- Closes the electronics case worn behind the pelvis of a powered walking frame.
- Case: a folded tray, 270 mm wide, 296 mm high and 91.5 mm deep. It has a floor and two side walls; its top, bottom and back are open.
- Datum: the centre of the tray's floor, outside face. Four M4 pillars stand at ±122 mm across and ±136 mm up, with their ends at a depth of 91.5 mm.
- A rucksack hangs 17 mm above the tray.
- Amplifiers, converters and a computer inside give off heat and have no fan.
- Light rain falls from above while the wearer walks.
- The lid comes off for service. Five a year; no press tools.

Rain comes from above and heat has to leave without a fan, so the openings go where water does not fall in. The top stays closed. Seventeen slots of 4 x 44 mm in the bottom let air in, about 2900 mm² in all. Seventeen more of 4 x 30 mm, high on the back, let the warm air out below the rucksack.

The tray lacks three walls, and one sheet folded to a U supplies them all. It is 1 mm 5052-H32, which folds well, cut flat by laser with its slots and holes. Two bends need no special tool.

The inside height is 297 mm, 0.5 mm clear of the tray at top and bottom, so the lid slips over it. Four 4.5 mm holes match the pillars, and screws from behind release it. The cut edges are broken by 0.2 mm, and the lid is painted.

The part in CadQuery (millimetres):

```python
"""Case lid. +y points down. z = 0 is the outside of its back, 92.5 mm behind the brief's datum, and +z points toward the tray's floor. Air comes in below and leaves at the back, under the rucksack; the top is closed against rain"""

import cadquery as cq

CLEAR = {3: 3.4, 4: 4.5, 5: 5.5, 6: 6.6}
EDGE_BREAK = 0.2  # brushed off the cut edges of sheet that is too large for the tumbler
CASE_W = 270
CASE_H = 296
CASE_DEEP = 91.5
LID_T = 1
CASE_POSTS = [(x, y) for x in (-122, 122) for y in (-136, 136)]
LID_HALF = CASE_H / 2 + 0.5 + LID_T
VENT_X, INLET, OUTLET = [12 * k for k in range(-8, 9)], (45, 4, 44), (-118, 4, 30)  # middle, width and length of the slots


def channel(half, deep, t):
    """A bent U of sheet, open toward +z."""
    outside = (
        cq.Workplane("XY")
        .box(CASE_W, 2 * half, deep, centered=(True, True, False))
        .edges("|X and <Z")
        .fillet(2 * t)
    )
    inside = (
        cq.Workplane("XY", origin=(0, 0, t))
        .box(CASE_W, 2 * (half - t), deep - t, centered=(True, True, False))
        .edges("|X and <Z")
        .fillet(t)
    )
    return outside.cut(inside)


def vents(face, middle, wide, long):
    """A row of slots, as deep as the sheet is thick."""
    return face.pushPoints([(x, middle) for x in VENT_X]).slot2D(long, wide, 90).extrude(LID_T)


piece = (
    channel(LID_HALF, CASE_DEEP + LID_T, LID_T)
    .cut(vents(cq.Workplane("XZ", origin=(0, LID_HALF, 0)), *INLET))
    .cut(vents(cq.Workplane("XY"), *OUTLET))
)

# both rims of all that has been cut through the sheet, without the bend lines and the edges across its thickness
piece = (
    piece.edges("(not |X) or >Z")
    .filter(lambda e: e.Length() > 1.1 * LID_T)
    .chamfer(EDGE_BREAK)
)

posts = cq.Workplane("XY").pushPoints(CASE_POSTS).circle(CLEAR[4] / 2).extrude(LID_T)

result = piece.cut(posts)
```
